Flight electronics need a common shelf above a cargo drone's hub, isolated from rotor and engine vibration. From the shelf's centre it carries an autopilot 44 × 68 mm (long side along y) in the middle, a receiver 38 × 50 mm at x = 43, a radio 32 × 56 mm at x = -43 and two satellite antennas 32 mm square at y = ±84, 190 g together, all stuck on with foam tape. Four M3 rubber mounts 8 mm across stand at radius 96 mm on the diagonals, an octagonal rain cover leaves 218 mm between its inner flats, two of which face ±y, and leads from the units' ends at about y = ±30 must drop to a board underneath, through a round opening 176 mm across in the hub's top plate, on the shelf's centre; 60 a year.

With only 190 g to carry, thin sheet is enough: 5052-H32, 1.52 mm, laser cut and left flat so that the foam tape gets a plane face.

The mounts set the size. On the diagonals at radius 96 mm they lie 67.9 mm out each way, so a 148 mm square leaves 4.4 mm of metal outside their 3.4 mm holes. The antennas sit further out, and a tongue 40 mm wide carries each, ending at y = ±102. That leaves about 7 mm to the cover.

Two slots, 124 × 26 mm, lie at y = ±50, between the units and the antennas. Every lead can turn down right beside its socket, and no wire has to pass round the edge, where the opening's rim is 14 mm away at most and a wire that touched it would carry vibration past the mounts. The slots themselves end 5 mm inside that rim. Strips 11 to 12 mm wide remain outside the slots and tie the corners together.

The model, in CadQuery:

```python
"""Avionics tray."""

import cadquery as cq

THIN = 1.52
CLEAR = {3: 3.4, 4: 4.5, 5: 5.5, 6: 6.6, 8: 8.4}
AVIONICS_HALF = 74
DAMPER_R = 96
PATCH_SIZE, PATCH_Y = (32, 32, 12), 84  # two satellite antennas give the heading, which no compass could so near the hub's power bus, with its 336 A at the peak


def rounded_plate(length, width, radius):
    return (
        cq.Workplane("XY")
        .box(length, width, THIN, centered=(True, True, False))
        .edges("|Z")
        .fillet(radius)
    )


piece = (
    rounded_plate(2 * AVIONICS_HALF, 2 * AVIONICS_HALF, 6)
    .union(rounded_plate(PATCH_SIZE[0] + 8, 2 * PATCH_Y + PATCH_SIZE[1] + 4, 4))
    .faces(">Z")
    .workplane(origin=(0, 0, THIN))
    .polarArray(DAMPER_R, 45, 360, 4)
    .hole(CLEAR[3])
    .pushPoints([(0, 50), (0, -50)])
    .slot2D(124, 26)  # cable ways
    .cutThruAll()
)

result = piece
```
